One piece turns a piston's stroke into the motion of three gripper jaws at 120°. It pushes with 483 N and pulls with 436 N over a 10 mm stroke. 3,000 a year.

Datum: jaw face, heights upward, piston at the top of its stroke.

- **Jaws:** each has a T-slot at 39.0° to the axis, outward going up, from a plane through radius 9.5 at height 15. Lips 1.8 thick, neck 3.4 wide, head 6.4 wide, 4.5 deep. Backlash: 0.1 mm.
- **Guide:** a 9.975 mm hole from 19.2 to 27 high, with a rubber seal.
- **Piston:** its 10 mm socket ends at height 40.7; an M5 bolt reaches 8.3 mm in.
- **Cover plate:** top at height 1.6, solid within radius 6.5, with 8.8 mm notches under the jaws.
- **Chamber:** 20 mm across, pockets 7.5 wide out to radius 19.

It goes in blind from below and must find the slots.

Stem and lobes are one piece of C45, so no joint can upset the jaws' timing. It is turned from bar, milled to a star and indexed for its lobes, then hardened and ground.

Each lobe has a 6.0 mm head on a 3.0 mm neck, with 0.2 mm free at each side. Only the sloping faces drive: one opens the jaw and two flanks close it, spaced for 0.1 mm of backlash. A 0.7 mm relief beside the flanks makes room for the grinding wheel. The lobes' tips are pointed, to find the slots.

The foot sits at 10.3 mm, so it stops 0.3 mm inside the jaw face after the stroke. There the lobes dip into the plate's notches, and a recess 15 mm across and 1.8 deep clears its solid middle.

The stem is ground to 9.935 mm and chromed to 9.955, which leaves 0.02 mm of play. Centres in the recess and the M5 thread's mouth hold it for grinding.

The part in build123d (millimetres):

```python
"""Cam. Three sloping T-lobes on a hub, in one piece with the stem.

It is drawn with its foot at zero, which is 10.3 above the jaw face, piston up.
"""

from math import atan, cos, degrees, radians, sin, tan
from build123d import *

JAWS = 3
JAW_BEARINGS = [360 / JAWS * k for k in range(JAWS)]
JAW_STROKE = 8
PISTON_STROKE = 10
BACKLASH = 0.1  # jaw travel lost between the ground faces of lobe and T-slot
WEDGE = degrees(atan((JAW_STROKE + BACKLASH) / PISTON_STROKE))  # slope of the lobes to the axis
ANODISE = 0.025  # half of it grows outward, so it closes a hole or slot by its thickness
CHROME = 0.01  # on the stem
RUNNING_PLAY = 0.02  # of jaws and stem in the body, once coated
JAW_PROUD = 3
BORE_FLOOR = 27
LEAD_L, LEAD_W = 1.2, 0.4  # lead-in for the seals
STEM_HOLE_D = 10
STEM_D = STEM_HOLE_D - ANODISE - RUNNING_PLAY - 2 * CHROME
PISTON_Z = BORE_FLOOR + PISTON_STROKE
SOCKET_DEPTH = 3.7
BOLT_D = 5
BOLT_THREAD_L = 10
JAW_H = 18
SLOPE_TOP = 9.5  # where the jaw's sloping face meets its top, from the axis, closed
T_LIP, T_DEPTH = 1.8, 4.5
T_NECK_W, T_HEAD_W = 3.4, 6.4
T_PLAY = BACKLASH * cos(radians(WEDGE)) / 2
T_SIDE_PLAY, T_RELIEF = 0.2, 0.7  # a face; the relief makes room for the grinding wheel
LOBE_W, LOBE_NECK_W = T_HEAD_W - 2 * T_SIDE_PLAY, T_NECK_W - 2 * T_SIDE_PLAY
T_LEAD_L, T_LEAD_W = 1, 0.5  # lead-ins on a lobe's tip and on the T-slot's lips
CAM_D, CAM_H, HUB_D, HUB_FILLET, STEM_FILLET = 32.5, 8.5, 12, 4.5, 0.6
CAM_RECESS_D, CAM_RECESS_DEPTH = 15, 1.8  # the lobes' feet dip into the end plate's notches
CENTRE_D, CENTRE_DRILL_D, CENTRE_DEPTH, CENTRE_ANGLE = 3.35, 1.6, 3.4, 60  # DIN 332 A centre hole, for grinding the stem
CAM_CLEAR = 0.3  # the feet stop so far inside the jaw face, open
CAM_Z = PISTON_STROKE + CAM_CLEAR
CAM_L = PISTON_Z + SOCKET_DEPTH - CAM_Z
PITCH = {2: 0.4, 4: 0.7, 5: 0.8}  # ISO metric coarse
TAP_ROOM = 2  # pitches of core hole under a blind thread
MOUTH = 0.2  # chamfer at the mouth of a hole


def core_hole(d, length):
    """Diameter and depth of the drilled hole for a blind thread."""
    return d - PITCH[d], length + TAP_ROOM * PITCH[d]


def tapped_holes(d, length, angle=90):
    """Blind threads with chamfered mouths, at the current locations."""
    core, depth = core_hole(d, length)
    CounterSinkHole(d / 2, d / 2 + MOUTH, length, angle)
    Hole(core / 2, depth)


def slope_plane(x, z):
    """The wedge face through (x, 0, z): its x runs up the slope, its z points into the jaw."""
    a = radians(WEDGE)
    return Plane((x, 0, z), x_dir=(sin(a), 0, cos(a)), z_dir=(cos(a), 0, -sin(a)))


CAM_SLOPE = slope_plane(SLOPE_TOP, JAW_H - JAW_PROUD - CAM_Z)
OPENING_FACE, CLOSING_FACE = T_DEPTH - T_PLAY, T_LIP + T_PLAY  # of a lobe, above that plane
LOBE_END = (CAM_H - CAM_SLOPE.origin.Z) / cos(radians(WEDGE)) + CLOSING_FACE * tan(radians(WEDGE))

with BuildPart() as cam:
    with BuildSketch() as star:
        with PolarLocations(0, JAWS):
            Rectangle(CAM_D, LOBE_W, align=(Align.MIN, Align.CENTER))
        Circle(CAM_D / 2, mode=Mode.INTERSECT)
        Circle(HUB_D / 2)
        fillet([v for v in star.vertices() if v.center().length < HUB_D], HUB_FILLET)
    extrude(amount=CAM_H)

    # The lobes' tips are pointed, to find the T-slots
    with BuildSketch(Plane.XZ):
        Polygon((CAM_D / 2 - T_LEAD_W, CAM_H), (CAM_D / 2, CAM_H - T_LEAD_L), (CAM_D, CAM_H - T_LEAD_L), (CAM_D, CAM_H), align=None)
    revolve(axis=Axis.Z, mode=Mode.SUBTRACT)
    with BuildSketch(*[Plane(Rot(0, 0, a) * CAM_SLOPE.location) for a in JAW_BEARINGS]):
        Polygon((LOBE_END - T_LEAD_L, LOBE_W / 2), (LOBE_END + T_LEAD_L, LOBE_W / 2 - 2 * T_LEAD_W), (LOBE_END + T_LEAD_L, LOBE_W / 2), align=None)
        mirror(about=Plane.XZ)
    extrude(amount=T_DEPTH, both=True, mode=Mode.SUBTRACT)

    # Each lobe: the face that opens the jaw, and two grooves whose outer flanks close it
    with Locations(*[Rot(0, 0, a) * CAM_SLOPE.location for a in JAW_BEARINGS]):
        with Locations((0, 0, OPENING_FACE)):
            Box(CAM_D, 2 * LOBE_W, CAM_H, align=(Align.CENTER, Align.CENTER, Align.MIN), mode=Mode.SUBTRACT)
        with Locations(*[(0, side * (LOBE_NECK_W + LOBE_W) / 2, -T_RELIEF) for side in (-1, 1)]):
            Box(CAM_D, LOBE_W, T_RELIEF + CLOSING_FACE, align=(Align.CENTER, Align.CENTER, Align.MIN), mode=Mode.SUBTRACT)

    # Recess over the end plate, with a centre hole
    with Locations(Rot(180, 0, 0)):
        Hole(CAM_RECESS_D / 2, CAM_RECESS_DEPTH)
        with Locations((0, 0, -CAM_RECESS_DEPTH)):
            CounterSinkHole(CENTRE_DRILL_D / 2, CENTRE_D / 2, CENTRE_DEPTH, CENTRE_ANGLE)

    # Stem, with a lead-in for the seals; the mouth of the piston bolt's thread is the second centre
    with BuildSketch(Plane.XZ):
        Polygon((0, CAM_H), (STEM_D / 2, CAM_H), (STEM_D / 2, CAM_L - LEAD_L), (STEM_D / 2 - LEAD_W, CAM_L), (0, CAM_L), align=None)
    revolve(axis=Axis.Z)
    fillet(cam.edges().filter_by(GeomType.CIRCLE).filter_by_position(Axis.Z, CAM_H, CAM_H).filter_by(lambda e: e.is_closed), STEM_FILLET)
    with Locations((0, 0, CAM_L)):
        tapped_holes(BOLT_D, BOLT_THREAD_L, CENTRE_ANGLE)

result = cam.part
```
